The arm's turret stands on the robot's spine, and this part joins them. Heights count from the spine's top, x forward, with the turret's axis as datum; five a year.

Below are two 6 mm plates centred on y = ±31, with M4 threads at x = ±33. Drive belts run past at y = ±36, up to 24 mm high. A servo 54 mm square hangs from it into the space between them, its face at 35 mm. It has a 46 mm pilot, 2 mm long, and four M3 threads at (±22, ±22). A 45 mm coupling rises from it.

A crossed-roller ring, 80 mm outside and 12 mm high, sits at 47 mm. Its outer ring takes six M4 screws on a 34 mm radius; its inner ring, 50 mm across, turns and must not touch. Ring and servo must be coaxial. The arm tilts it with up to 107 N m.

A turning cable spool, bored 85 mm and 105 mm outside, comes down round the ring to 45.5 mm.

Ring and servo must share one axis, so I mill this from a solid block of 6061 and cut the ring's recess and the 46 mm pilot bore in one clamping. 

The block is 86 × 70 × 50 mm, 1 mm clear of each belt. From below, a pocket 57 mm square and 35 mm deep takes the servo with 1.5 mm all round. Windows of 42 × 24 mm in both side walls save mass.

On top, a 3 mm recess centres the ring by two arcs, since the ring is wider than the block. Its floor is sunk 1 mm further within 52 mm, so the inner ring turns free. At 107 N m the hardest-pulled of the six ring screws carries about 2 × 107 / (6 × 0.034) = 1,050 N, modest for M4.

Above 40 mm both ends are milled back to an 83 mm round, which fits inside the cable spool. The four long screws into the spine have their heads on the shoulder left there, 4 mm high, so the spool passes 1.5 mm above them.

The model, in build123d:

```python
"""Pedestal."""

from functools import cache
from math import cos, radians, sin
from build123d import *

PITCH = {2.5: 0.45, 3: 0.5, 4: 0.7, 5: 0.8, 6: 1.0}
CLEARANCE = {2.5: 2.9, 3: 3.4, 4: 4.5, 5: 5.5, 6: 6.6}
COUNTERBORE = {3: 6.5, 4: 8.0, 5: 10.0}
LEAD_IN = 0.5
SEAT_PLAY = 0.02                # the recess is so much over the ring, which stands still and slides in
SPINE_Y = 34
FRAME_T = 6
SPINE_SCREW_Y = SPINE_Y - FRAME_T / 2
SADDLE_L = 86
SADDLE_SCREW_X = 33
BIG_FACE_HOLE = 22
BIG_PILOT_D = 46
PEDESTAL_W, PEDESTAL_H, PEDESTAL_WINDOW, PEDESTAL_WINDOW_Z = 70, 50, (42, 24), 21
RING_Z, TURRET_SERVO_Z, SERVO_POCKET, SERVO_POCKET_R = 47, 35, 57, 5.5      # the ring's seat and the servo's face, over the spine
RING_D = 80
RING_SPLIT_D = 50
RING_OUTER_R = 34
RING_GAP, COLLAR_D, COLLAR_Z = 1, 83, 40                              # the gap under and round the inner ring; the collar round the outer one, and the height where it starts
UP = Vector(0, 0, 1)
ON_FLOOR = (Align.CENTER, Align.CENTER, Align.MIN)
HANGING = (Align.CENTER, Align.CENTER, Align.MAX)


def polar(r, angle, centre=(0, 0)):
    return (centre[0] + r * cos(radians(angle)), centre[1] + r * sin(radians(angle)))


def pattern(r, count, start=0, centre=(0, 0)):
    return [polar(r, start + 360 * k / count, centre) for k in range(count)]


def grid(x, y):
    return [(i * x, j * y) for i in (-1, 1) for j in (-1, 1)]


def on(z, points):
    return [(x, y, z) for x, y in points]


def mouths(points, way):
    return [Location(Plane(origin=p, z_dir=way)) for p in points]


def drilled(points, d, depth, way=UP):
    """Holes that open toward way."""
    with Locations(*mouths(points, way)):
        Cylinder(d / 2, depth, align=HANGING, mode=Mode.SUBTRACT)


def tapped(points, m, depth, way=UP):
    """Blind threads, drilled three pitches deeper."""
    drilled(points, m, depth, way)
    drilled(points, m - PITCH[m], depth + 3 * PITCH[m], way)


def lead_in(points, d, way=UP, size=LEAD_IN):
    with Locations(*mouths(points, way)):
        Cone(d / 2, d / 2 + size, size, align=HANGING, mode=Mode.SUBTRACT)


def counterbored(points, m, depth, head, way=UP):
    drilled(points, CLEARANCE[m], depth, way)
    drilled(points, COUNTERBORE[m], head, way)


SADDLE_SCREWS = grid(SADDLE_SCREW_X, SPINE_SCREW_Y)


@cache
def make_pedestal():
    """The ring's recess and the bore for the servo's pilot are cut in one clamping."""
    with BuildPart() as part:
        with BuildSketch():
            RectangleRounded(SADDLE_L, PEDESTAL_W, 3)
            Circle(BIG_PILOT_D / 2, mode=Mode.SUBTRACT)
        extrude(amount=PEDESTAL_H)
        with Locations((0, 0, COLLAR_Z)):      # its screws' heads lie under the cable spool
            add(make_ring(2 * SADDLE_L, COLLAR_D, PEDESTAL_H - COLLAR_Z), mode=Mode.SUBTRACT)
        with BuildSketch():
            RectangleRounded(SERVO_POCKET, SERVO_POCKET, SERVO_POCKET_R)
        extrude(amount=TURRET_SERVO_Z, mode=Mode.SUBTRACT)
        with BuildSketch(Plane.XZ):
            with Locations((0, PEDESTAL_WINDOW_Z)):
                RectangleRounded(*PEDESTAL_WINDOW, 8)
        extrude(amount=PEDESTAL_W / 2, both=True, mode=Mode.SUBTRACT)
        drilled([(0, 0, PEDESTAL_H)], RING_D + SEAT_PLAY, PEDESTAL_H - RING_Z)
        lead_in([(0, 0, PEDESTAL_H)], RING_D + SEAT_PLAY)
        drilled([(0, 0, RING_Z)], RING_SPLIT_D + 2 * RING_GAP, RING_GAP)
        drilled(on(COLLAR_Z, SADDLE_SCREWS), CLEARANCE[4], COLLAR_Z)
        counterbored(on(RING_Z, grid(BIG_FACE_HOLE, BIG_FACE_HOLE)), 3, RING_Z - TURRET_SERVO_Z, 4)
        tapped(on(RING_Z, pattern(RING_OUTER_R, 6)), 4, 8.7)
    return part.part


@cache
def make_ring(d, bore, length):
    with BuildPart() as part:
        Cylinder(d / 2, length, align=ON_FLOOR)
        if bore:
            drilled([(0, 0, length)], bore, length)
    return part.part


result = make_pedestal()
```
